- Job: hold the back of a 260 g mapping camera on a flat payload plate, at a fixed tilt. The camera's front edge rests on the plate.
- Datum: the line where the plane of the camera's back meets the plate's top, at mid width.
- From there the camera's back leans 6.5° forward from upright. Its 1/4-20 thread is 26.5 mm up along that plane, on the centreline; the hand screw reaches 7 mm from under its shoulder.
- The plate has two M3 threads 10 mm behind the datum, 14 mm to each side.
- Room: 24 mm of plate behind the datum, 32 mm to each side.
- Load: 3.5 g in any direction, 8.9 N at the thread.
- The plate must be free for other payloads within minutes.
- 300 a year.

Two flat faces at a fixed angle call for one bent plate. It is laser cut from 1.5 mm aluminium 5052-H32, which bends well at the 1.5 mm inside radius, and then black anodised.

The foot points backwards, away from the camera, so both M3 screws can be reached from above. The ear leans 6.5° the other way, so foot and ear enclose 96.5°. That angle sets the camera's tilt without shims.

A fore-and-aft load of 8.9 N acts 26.5 mm above the bend. Over a width of 40 mm the section modulus is 40 × 1.5² / 6 = 15 mm³, and the stress is 16 MPa.

The foot is 16 mm long. Its 3.4 mm holes keep more than 5 mm from the bend, so they stay round. The ear is 38 mm high with a 6.8 mm hole, and 5.5 mm of the screw remains for the camera's thread.

The part in CadQuery (millimetres):

```python
"""Camera bracket. A bent plate, about its heel; its ear takes the camera's 1/4-20 screw."""

import math
import cadquery as cq

CAMERA_SIZE = (64, 60, 40)
CAMERA_TILT, CAMERA_R = 6.5, 3  # the aircraft cruises so many degrees nose-up, and the camera then looks straight down; radius of its edges
CRADLE_T = 1.5
TRIPOD_Z = 20
TRIPOD_CLEAR = 6.8
BRACKET_SIZE = (40, 16, 38)
BRACKET_R = 1.5
BRACKET_HOLES = [(-14, 10), (14, 10)]
M3_CLEAR = 3.4

(width, foot, ear), tilt, t = BRACKET_SIZE, math.radians(CAMERA_TILT), CRADLE_T

CAMERA_EDGE = CAMERA_SIZE[1] / 2 - CAMERA_R
TRIPOD_UP = (
    CRADLE_T + CAMERA_R
    + (CAMERA_EDGE + CAMERA_SIZE[1] / 2) * math.sin(tilt)
    + (TRIPOD_Z - CAMERA_R) * math.cos(tilt)
)
TRIPOD_RISE = (TRIPOD_UP - CRADLE_T) / math.cos(tilt)  # along the ear


def on_ear(rise, out):
    return out * math.cos(tilt) - rise * math.sin(tilt), rise * math.cos(tilt) + out * math.sin(tilt)


bend = (t * math.tan(math.pi / 4 - tilt / 2), t)
bracket = (
    cq.Workplane("YZ")
    .polyline([(0, 0), (foot, 0), (foot, t), bend, on_ear(ear, t), on_ear(ear, 0)])
    .close()
    .extrude(width / 2, both=True)
    .edges(cq.selectors.NearestToPointSelector((0, 0, 0)))
    .fillet(BRACKET_R + t)
    .edges(cq.selectors.NearestToPointSelector((0, *bend)))
    .fillet(BRACKET_R)
)

foot_holes = cq.Workplane("XY").pushPoints(BRACKET_HOLES).circle(M3_CLEAR / 2).extrude(t)

ear_plane = cq.Plane(origin=(0, 0, 0), xDir=(1, 0, 0), normal=(0, -math.cos(tilt), -math.sin(tilt)))
tripod_hole = cq.Workplane(ear_plane).center(0, TRIPOD_RISE).circle(TRIPOD_CLEAR / 2).extrude(-t)

result = bracket.cut(foot_holes).cut(tripod_hole)
```
